Staples in a plier stapler's magazine straddle an inner rail, which carries their crowns and guides the pusher behind them. Measure from the rear of the staple chute, along the magazine's floor. The legs are 11.7 mm apart inside and 6 mm long; the magazine is 13.1 mm wide inside, with a floor 0.8 mm thick. Two strips take 60 mm and the pusher another 15 mm. A 2 mm rod runs 4.9 mm above the floor, and its hook uses the floor from 135 mm back. With no staples left, the rail must stop the pusher against 2.3 N: the pusher's rear tab is 9 mm wide, reaches down to 1.2 mm above the floor, and its front face must halt 14.4 mm back. Each stapler has one, so 200,000 a year.

A plain upturned channel does the guiding. It is 11.4 mm wide, leaving 0.15 mm inside each staple leg, and 6 mm high, so the crowns ride on its edges while the points just reach the floor. At 132 mm long it supports both strips and the pusher, and ends 3 mm short of the hook's opening.

Loads are a few newtons, so 0.6 mm DC01 is enough. It is cut and folded in a progressive die and nickel-plated, which helps the staples slide.

Two lugs are bent up from the floor with their rear faces 14.4 mm back. They stand 2.6 mm high and overlap the pusher's tab by 1.4 mm, yet stay below the rod. Two 3 mm wide tabs, 68 mm apart, pass down through the magazine's floor and are clinched beneath it, so the same features locate and hold the rail. The rear top corners are rounded to 4.5 mm.

CAD program (CadQuery, mm):

```python
"""Rail."""

from math import pi
import cadquery as cq

LEG = 6
STAPLE_PITCH = 0.6
RAIL_W = 11.4
CHUTE = STAPLE_PITCH + 0.05
NOSE_T = 1.2
RAIL_T = 0.6
PUSHER_T = 0.5
FOLD_R = 0.4
FRONT = -47
CORNER_R = 4.5
FACE_X = FRONT + NOSE_T
CHUTE_X = FACE_X + CHUTE
PUSHER_L = 15
PUSHER_REACH = 0.1
RAIL_END, LUG_Y, LUG_W, LUG_H, LUG_GAP = 87, 2.3, 1.2, 2.6, 0.7
CLINCH_W, CLINCH_L, CLINCHES = 3, 1.5, [(8, 180), (76, 0)]  # place and heading of the rail's two tabs
PUSHER_X = CHUTE_X - PUSHER_REACH
SEAT_X = PUSHER_X + PUSHER_L
LUG_ROOT = SEAT_X - PUSHER_T - CHUTE_X - RAIL_T - FOLD_R

length = RAIL_END - CHUTE_X
outer_r = FOLD_R + RAIL_T

# U channel, open at the top and at both ends
inside = (
    cq.Workplane("XY", origin=(0, 0, RAIL_T))
    .box(length, RAIL_W - 2 * RAIL_T, LEG, centered=(False, True, False))
    .edges("|X and <Z")
    .fillet(FOLD_R)
)
rail = (
    cq.Workplane("XY")
    .box(length, RAIL_W, LEG, centered=(False, True, False))
    .edges("|X and <Z")
    .fillet(outer_r)
    .cut(inside)
    .edges("|Y and >X and >Z")
    .fillet(CORNER_R)
)

# Two lugs stop the pusher behind the blade, so that the spring loads the hook even without staples
lug_window = cq.Workplane("XY", origin=(LUG_ROOT, 0, 0)).box(
    LUG_H + LUG_GAP, 2 * (LUG_Y + LUG_GAP) + LUG_W, RAIL_T, centered=(False, True, False)
)
lug = (
    cq.Workplane("XZ", origin=(LUG_ROOT, 0, 0))
    .moveTo(-1, 0)
    .lineTo(0, 0)
    .tangentArcPoint((outer_r, outer_r))
    .lineTo(outer_r, LUG_H)
    .lineTo(FOLD_R, LUG_H)
    .lineTo(FOLD_R, outer_r)
    .tangentArcPoint((-FOLD_R, -FOLD_R))
    .lineTo(-1, RAIL_T)
    .close()
    .extrude(LUG_W / 2, both=True)
)
rail = (
    rail.cut(lug_window)
    .union(lug.translate((0, LUG_Y, 0)))
    .union(lug.translate((0, -LUG_Y, 0)))
)

# Two tabs go through the magazine's floor and are clinched back under it
tab_window = cq.Workplane("XY").box(
    pi * (FOLD_R + RAIL_T / 2) + CLINCH_L + LUG_GAP / 2,
    CLINCH_W + 2 * LUG_GAP,
    RAIL_T,
    centered=(False, True, False),
)
tab = (
    cq.Workplane("XZ")
    .moveTo(-0.5, RAIL_T)
    .lineTo(0, RAIL_T)
    .threePointArc((outer_r, -FOLD_R), (0, -FOLD_R - outer_r))
    .lineTo(-CLINCH_L, -FOLD_R - outer_r)
    .lineTo(-CLINCH_L, -2 * FOLD_R)
    .lineTo(0, -2 * FOLD_R)
    .threePointArc((FOLD_R, -FOLD_R), (0, 0))
    .lineTo(-0.5, 0)
    .close()
    .extrude(CLINCH_W / 2, both=True)
)
for x, heading in CLINCHES:
    place = (x - CHUTE_X, 0, 0)
    rail = rail.cut(tab_window.rotate((0, 0, 0), (0, 0, 1), heading).translate(place))
    rail = rail.union(tab.rotate((0, 0, 0), (0, 0, 1), heading).translate(place))

result = rail
```
